- Lets a fork lift pick up a camera robot's carriage with its arm on: 1,040 kg on two such pockets.
- Takes a fork tine up to 125 wide and 45 thick, from either side of the carriage.
- Datum: pocket centre line x = 0, carriage middle y = 0, girder tops z = 0.
- Rests on two girders, 10 thick, at y = ±375.
- Ends at the carriage's side walls, inner faces at y = ±507. Their openings will follow its mouth.
- Room: an upright wall 80 to one side of the centre line, and a hood from z = 80 up. Outside the side walls the hood's lip hangs down to z = 60.
- Steel tines scrape in and out; hands reach the mouths.
- 50 a year.

Standard box section does this with two saw cuts. I take 150 by 60 with a 4 mm wall in S235. Inside it is 142 by 52, which leaves a 125 by 45 tine 17 sideways and 7 in height. Outside it keeps 5 from the upright wall.

Each tube lifts 520 kg, or 5.1 kN. If a tine bears only in the middle of the 750 between girders, the moment is 5.1 × 0.75/4 = 0.96 kN·m. The section modulus is 33,400 mm³, so that is 29 MPa, and a rough pick-up still leaves a wide margin.

The tube runs 1,014, from wall to wall, and is welded to girders and walls. A tine then can't miss the pocket and push into the carriage. The inner edges of both mouths are filed to a 0.3 chamfer after sawing.

CAD program (FreeCAD, mm):

```python
"""Fork tube. Here its length lies along z and its height along y; the origin is the tube's middle, 30 above the girder tops."""

import FreeCAD as App
import Part
from FreeCAD import Vector

SHEET_BREAK = 0.3
CAR_Y = 512
WALL_T = 5
FORK = (150, 60, 4)


def rounded(w, h, r, z0, z1):
    """A bar from the height z0 to z1 with its four long edges rounded."""
    bar = Part.makeBox(w, h, z1 - z0, Vector(-w / 2, -h / 2, z0))
    return bar.makeFillet(r, [e for e in bar.Edges if abs(e.Length - (z1 - z0)) < 1e-6])


w, h, wall = FORK
tube = rounded(w, h, 2 * wall, WALL_T - CAR_Y, CAR_Y - WALL_T)
tube = tube.cut(rounded(w - 2 * wall, h - 2 * wall, wall, -CAR_Y, CAR_Y))

mouths = []
for e in tube.Edges:
    c = e.CenterOfMass
    at_end = abs(abs(c.z) - (CAR_Y - WALL_T)) < 1e-3
    if at_end and abs(c.x) < w / 2 - wall + 0.1 and abs(c.y) < h / 2 - wall + 0.1:
        mouths.append(e)
tube = tube.makeChamfer(SHEET_BREAK, mouths)  # filed by hand after sawing

result = tube
Part.show(result)
```
